- Extends a track frame's bottom beam rearward to carry the belt tensioner.
- Beam: square tube 80 x 80 x 3 mm with 6 mm outside corners. Datum: its rear end and top face.
- On top stand two tensioner brackets, their feet 202 to 266 mm behind the datum and 14 to 34 mm each side of the middle. The foot of a frame tube stands at 135 mm.
- At the drive's peak the belt pulls the tensioner forward with 17.5 kN, up to 45 mm above the top face.
- The belt's drive lugs run underneath. At full take-up their tips lie 91 mm below the top face at the datum, and 65 mm below it 234 mm further back.
- A flat 3 mm plate, 77 x 245 mm, is welded on to close the underside.
- Mud and stones. 50 a year.

The lugs rise toward the rear, so a straight 80 mm beam would run into them. The tail must get shallower while its top stays level for the tensioner.

I laser-cut 3 mm S355 and bend it into a channel, open below. The sides start 77 mm deep, which with the closing plate matches the beam, and rise at 8°. This leaves 11 mm over the lugs at the joint and more behind it. The inside bend radius of 3 mm gives the beam's 6 mm outside corner, so the butt weld meets wall to wall.

At 274 mm the top reaches 8 mm past the brackets' feet. Just ahead of them the closed section is about 52 mm deep. The belt's pull puts 23 MPa of compression and 97 MPa of bending there, a third of the steel's yield.

CAD program (FreeCAD, mm):

```python
"""Beam tail."""

import math
import FreeCAD as App
import Part
from FreeCAD import Vector

BEAM = 80
BEAM_WALL = 3
BEAM_YS = (-400, 545)
TAIL_L, TAIL_TIP, TAIL_RISE, SOLE = 274, 10, 8, (77, 245)  # the tail's underside rises, 11 clear of the drive lugs at full take-up; width and length of the plate that closes it


def polar(r, angle):
    return r * math.cos(math.radians(angle)), r * math.sin(math.radians(angle))


def round_top(block, x, y, radius):
    """Round the two lengthwise edges at height y, x to either side of the middle."""
    edges = [e for e in block.Edges
             if abs(abs(e.CenterOfMass.x) - x) < 1e-3 and abs(e.CenterOfMass.y - y) < 1e-3]
    return block.makeFillet(radius, edges)


BEAM_L = BEAM_YS[1] - BEAM_YS[0]


def make_beam_tail():
    """A channel with tapered sides, butt welded to the beam's rear end; it carries the tensioner and the frame tube's foot. z runs rearward and y up from the middle of the beam, whose rear end lies at z = 472.5 and top face at y = 40."""
    h, start, end = BEAM / 2, BEAM_L / 2, BEAM_L / 2 + TAIL_L
    bottom = BEAM_WALL - h
    run, rise = polar(SOLE[1], TAIL_RISE)
    side = [(h, start), (h, end), (h - TAIL_TIP, end), (bottom + rise, start + run), (bottom, start)]
    points = [Vector(-h, y, z) for y, z in side]
    outer = Part.Face(Part.makePolygon(points + points[:1])).extrude(Vector(BEAM, 0, 0))
    outer = round_top(outer, h, h, 2 * BEAM_WALL)

    # the inside of the channel, open below and at both ends
    inner_h = h - BEAM_WALL
    inner = Part.makeBox(2 * inner_h, h + inner_h, TAIL_L + 2, Vector(-inner_h, -h, start - 1))
    inner = round_top(inner, inner_h, inner_h, BEAM_WALL)
    return outer.cut(inner)


result = make_beam_tail()
Part.show(result)
```
